This piece joins a drone's 50 mm carbon arm tube to a fork on the frame, so that the arm folds 124° toward +y by hand. Measure from the tube's axis where it meets the frame: x outward, y across, z up.

- The tube may begin at x = 102. It is cross-drilled 5.2 mm at x = 114, for one M5 screw from above and one from below.
- The fork's 10 mm pin stands at (42, 20), between jaws 58 mm apart and 8 mm thick. The jaws end at x = 87, where the open arm needs an adjustable stop.
- A latch lever, 20 mm high, turns 27° on an 8 mm pin at (108, -43) and hooks a fixed pin at (76, -43). When shut, its hook reaches to x = 64 and y = -31.5, with a corner of 10 mm radius there; this piece must stop that corner when the lever is open. An M6 ball catch at (95, -42) holds it from above.
- Two 6 mm leads and one of 4 mm pass through the middle.

The rotor at x = 850 lifts up to 500 N. Expect wet fertiliser dust. 800 a year.

Tube, hinge, stop and latch must keep their places to each other, so one block carries them all. It is milled from 7075 and anodised.

The tube is bonded over 70 mm in a 50.2 mm bore, which leaves a 0.1 mm glue line. The sleeve round it tapers from 62 to 55 mm. At its root the rotor's 364 N m over 13,300 mm³ makes 27 MPa.

The tongue is 55.8 mm high. With two 1 mm bush flanges it fills the jaws but for 0.2 mm. Its 12 mm bore takes bushes for the pin.

Two M5 set screws, 32 mm above and below the axis, meet the jaws' ends and form the stop. Lugs 50 mm high carry the lever's pin, with a 20.4 mm slot between them. A 22 mm passage takes the leads with room for a rubber lining.

CAD program (FreeCAD, mm):

```python
"""Knuckle."""

import math

import FreeCAD as App
import Part
from FreeCAD import Vector

SIDES = (1, -1)  # above, below
TAP_DRILL = {3: 2.5, 4: 3.3, 5: 4.2, 6: 5.0, 8: 6.8}


def brick(x, y, z):
    """A box between two values on each axis."""
    return Part.makeBox(*(abs(b - a) for a, b in (x, y, z)), Vector(min(x), min(y), min(z)))


def outline(corners):
    """A face through corners (x, y) or (x, y, radius), the first one sharp."""
    points = [Vector(c[0], c[1], 0) for c in corners]
    edges = []
    last = points[0]
    for i in range(1, len(corners)):
        p = points[i]
        if len(corners[i]) == 2:
            edges.append(Part.makeLine(last, p))
            last = p
            continue
        radius = corners[i][2]
        a = (points[i - 1] - p).normalize()
        b = (points[(i + 1) % len(points)] - p).normalize()
        half = a.getAngle(b) / 2
        start = p + a * (radius / math.tan(half))
        end = p + b * (radius / math.tan(half))
        middle = p + (a + b).normalize() * (radius / math.sin(half) - radius)
        edges.append(Part.makeLine(last, start))
        edges.append(Part.Arc(start, middle, end).toShape())
        last = end
    edges.append(Part.makeLine(last, points[0]))
    return Part.Face(Part.Wire(edges))


def plate(corners, height):
    """An outline with its thickness centred on the XY plane."""
    face = outline(corners)
    face.translate(Vector(0, 0, -height / 2))
    return face.extrude(Vector(0, 0, height))


def pin_hole(x, y, height, d, lead):
    """A hole along z through a centred height, with a lead-in at both ends."""
    rod = Part.makeCylinder(d / 2, height - 2 * lead, Vector(x, y, lead - height / 2))
    ends = [Part.makeCone(d / 2 + lead, d / 2, lead, Vector(x, y, s * height / 2), Vector(0, 0, -s)) for s in SIDES]
    return rod.multiFuse(ends)


TUBE_D = 50
TUBE_START = 102
FOLD_PIN = (42, 20)
FORK_H = 74
FORK_GAP = 58
STOP_X, BLOCK_END, BLOCK_W, SLEEVE_D, SLEEVE_END, TUBE_SCREW_X = 87, 122, 66, (62, 55), 172, 114
SLEEVE_BORE, THROAT_D, THROAT_X, TONGUE_WAY, BLOCK_R = TUBE_D + 0.2, 28, 90, 22, 4  # the bond line is 0.1
BUSH_D = 12
BUSH_FLANGE = 1
TONGUE_H, TONGUE_R = FORK_GAP - 2 * BUSH_FLANGE - 0.2, 13
LEVER_PIN = (108, -43)
DETENT = (95, -42)
LEVER_PIN_D = 8
LUG_H = 50
LUG_Y = -52
LEVER_NOSE_H = 20
LEVER_OPEN = 27
STOP_SCREWS = [(-25, s * 32) for s in SIDES]
STOP_THREAD = 14
CLAW_BACK = 64
CLAW_TOP = -31.5
CLAW_R = 10
SLOT_H, SLOT_FLOOR = LEVER_NOSE_H + 0.4, -29.5
LEVER_PLACE = App.Placement(Vector(*LEVER_PIN, 0), App.Rotation(Vector(0, 0, 1), -LEVER_OPEN))
HOOK_FLOOR = LEVER_PLACE.multVec(Vector(CLAW_BACK + CLAW_R - LEVER_PIN[0], CLAW_TOP - CLAW_R - LEVER_PIN[1], 0)).y + CLAW_R + 0.05  # stops the open lever
TONGUE = [(STOP_X, BLOCK_W / 2), (FOLD_PIN[0] - 2 * TONGUE_R, BLOCK_W / 2, TONGUE_R), (72, -BLOCK_W / 2, 10), (STOP_X, -BLOCK_W / 2)]

X = Vector(1, 0, 0)
side = BLOCK_W / 2

block = brick((STOP_X, BLOCK_END), (-side, side), (-FORK_H / 2, FORK_H / 2))
block = block.makeFillet(BLOCK_R, [e for e in block.Edges if e.BoundBox.XLength > 1])
lug = plate([(STOP_X, 0), (STOP_X, LUG_Y, 4), (BLOCK_END, LUG_Y, 9), (BLOCK_END, 0)], LUG_H)
tongue = plate(TONGUE, TONGUE_H)
sleeve = Part.makeCone(SLEEVE_D[0] / 2, SLEEVE_D[1] / 2, SLEEVE_END - BLOCK_END, Vector(BLOCK_END, 0, 0), X)
knuckle = block.fuse(lug).removeSplitter()
knuckle = knuckle.fuse(tongue).removeSplitter()
knuckle = knuckle.fuse(sleeve).removeSplitter()

# tube socket with its lead-in, throat and the way through the tongue
tube_bore = Part.makeCylinder(SLEEVE_BORE / 2, SLEEVE_END - 1 - TUBE_START, Vector(TUBE_START, 0, 0), X)
tube_bore = tube_bore.fuse(Part.makeCone(SLEEVE_BORE / 2, SLEEVE_BORE / 2 + 1, 1, Vector(SLEEVE_END - 1, 0, 0), X))
cuts = [
    tube_bore,
    Part.makeCylinder(THROAT_D / 2, TUBE_START - THROAT_X, Vector(THROAT_X, 0, 0), X),
    Part.makeCylinder(TONGUE_WAY / 2, THROAT_X, Vector(0, 0, 0), X),
]

# lever slot and hook pocket
cuts.append(brick((0, SLEEVE_END), (2 * LUG_Y, SLOT_FLOOR), (-SLOT_H / 2, SLOT_H / 2)))
pocket = brick((40, TUBE_START - 1), (HOOK_FLOOR - 34, HOOK_FLOOR), (-SLOT_H / 2, SLOT_H / 2))
cuts.append(pocket.makeFillet(4.2, [e for e in pocket.Edges if e.BoundBox.YLength > 1 and e.CenterOfMass.x > TUBE_START - 2]))

# pins and screws
cuts.append(pin_hole(*FOLD_PIN, TONGUE_H, BUSH_D, 0.5))
cuts.append(pin_hole(*LEVER_PIN, LUG_H, LEVER_PIN_D, 0.3))
cuts.append(Part.makeCylinder(5 / 2, 2 * FORK_H, Vector(TUBE_SCREW_X, 0, -FORK_H)))
for j, k in STOP_SCREWS:
    for d, depth in ((5, STOP_THREAD), (TAP_DRILL[5], BLOCK_END - STOP_X)):
        cuts.append(Part.makeCylinder(d / 2, depth, Vector(STOP_X, j, k), X))
cuts.append(Part.makeCylinder(6 / 2, LUG_H, Vector(*DETENT, 0)))

for tool in cuts:
    knuckle = knuckle.cut(tool)

result = knuckle.removeSplitter()
Part.show(result)
```
